A cassette stands on this plate, 25 N. Datum: wafer axis on the seat, y rearward. 120 a year.
- Below, three levelling balls press up to 320 N each into cups, 9.9 x 1.5, at (-46, -23.5), (34.5, -23.5), (34.5, 54). An M4 screw through each cup pulls 160 N and reaches to 0.6 mm under the seat.
- Above, four pins with 5.03 x 4 shanks at (±39.75, ±7).
- Four sliding guides with tongues 9.3 wide and 6 high, clamped from below by 17 x 28 plates. Front: x ±62.5, plates centred at y -87 ±3. Rear: x ±34.5, y 94 to 100. They must lift out endways.
- Sensor head at the datum, 8 across, its face 2 under the seat; 1 mm lug with an M3 screw at y 7.5, put in from above.
- Blade opening: V, 85 wide at y -110, closing at -45.
- Room: 240 wide, y up to 130. Clean room.

Flatness and many exact holes point to milling from 6061-T6 plate, faced on both sides while it lies flat, then anodised.

Thickness is 6.5 mm. That is half a millimetre over the tongues, so the clamps pinch the plate, and under each 1.5 mm cup seat it leaves 5 mm for the M4 thread. The seats are 10 across and hold the cups flush; the rearmost just touches a slot's end.

The plate is 225 long. It is 214 wide in front, to carry the guides outside the V, and 134 behind. The V is 97 wide at the front edge and closes 40 mm from the axis.

Guide slots are 9.5 wide, open at the plate's edges so that guides lift out, with round inner ends at y -50 and 59 that a cutter leaves by itself. Pin holes are blind, reamed 4.5 deep. The sensor has an 8.5 mm hole and a lug pocket 3 deep, which sets its depth and sinks the screw's head.

The part in build123d (millimetres):

```python
"""Platform, drawn upside down: the seat is at z 0, and z runs down from it to the levelling cups."""

from build123d import *

PLATFORM_T, PLATFORM_R, NECK_R = 6.5, 5, 10
REAR_Y, NECK_Y, WING_Y, FRONT_Y = 112, 9, -55, -113
NECK_W, WING_W = 134, 214
NOTCH_W, NOTCH_Y = 97, -36  # the V that clears the wafer blade
SLOT_W = 9.5
FRONT_SLOT_X, FRONT_SLOT_END = 62.5, -50
REAR_SLOT_X, REAR_SLOT_END = 34.5, 59
RAILS_INSIDE, BAR_W = 88, 5.5
LOCATOR_D = 8
LOCATOR_PLAY = 0.5
SHANK_D = 5
SHANK_REAM = 4.5
LOCATORS = [(sx * (RAILS_INSIDE - LOCATOR_PLAY - LOCATOR_D) / 2, sy * (BAR_W + LOCATOR_PLAY + LOCATOR_D) / 2)
            for sx in (-1, 1) for sy in (-1, 1)]
JACK_LEFT, JACK_RIGHT, JACK_FRONT, JACK_REAR = -46, 34.5, -23.5, 54
JACKS = [(JACK_LEFT, JACK_FRONT), (JACK_RIGHT, JACK_FRONT), (JACK_RIGHT, JACK_REAR)]
CUP_D = 10
CUP_T = 1.5
REAM_STOCK, REAM_SHORT = 0.2, 0.5  # a reamed hole is drilled this much smaller and deeper
SENSOR_Z = 2
SENSOR_HOLE, LUG_Y, LUG_T = 8.5, 7.5, 1  # its lug sets the depth


def reamed(d, depth):
    """The sizes of a blind reamed hole, for CounterBoreHole."""
    return round(d - REAM_STOCK, 1) / 2, d / 2, depth, depth + REAM_SHORT


def lug_outline(width):
    with BuildSketch() as outline, Locations((0, LUG_Y / 2)):
        SlotCenterToCenter(LUG_Y, width, rotation=90)
    return outline.sketch


half = [(NOTCH_W / 2, FRONT_Y), (WING_W / 2, FRONT_Y), (WING_W / 2, WING_Y), (NECK_W / 2, NECK_Y), (NECK_W / 2, REAR_Y)]
with BuildPart() as platform:
    with BuildSketch() as outline:
        Polygon((0, NOTCH_Y), *half, *[(-x, y) for x, y in reversed(half)], align=None)
        fillet([v for v in outline.vertices() if v.Y != NECK_Y and abs(v.X) != NOTCH_W / 2], PLATFORM_R)
        fillet([v for v in outline.vertices() if v.Y == NECK_Y], NECK_R)
        for x, mouth, end in (FRONT_SLOT_X, FRONT_Y, FRONT_SLOT_END), (REAR_SLOT_X, REAR_Y, REAR_SLOT_END):
            with Locations((-x, mouth), (x, mouth)):
                SlotOverall(2 * abs(end - mouth), SLOT_W, rotation=90, mode=Mode.SUBTRACT)
    extrude(amount=PLATFORM_T)
    extrude(lug_outline(SENSOR_HOLE), SENSOR_Z + LUG_T, mode=Mode.SUBTRACT)
    Hole(SENSOR_HOLE / 2)
    with Locations((0, LUG_Y)):
        Hole(3 / 2)
    with Locations((0, 0, PLATFORM_T)), Locations(JACKS):
        CounterBoreHole(4 / 2, CUP_D / 2, CUP_T)
    with Locations(Rot(180, 0, 0)), Locations(LOCATORS):
        CounterBoreHole(*reamed(SHANK_D, SHANK_REAM))

result = platform.part
```
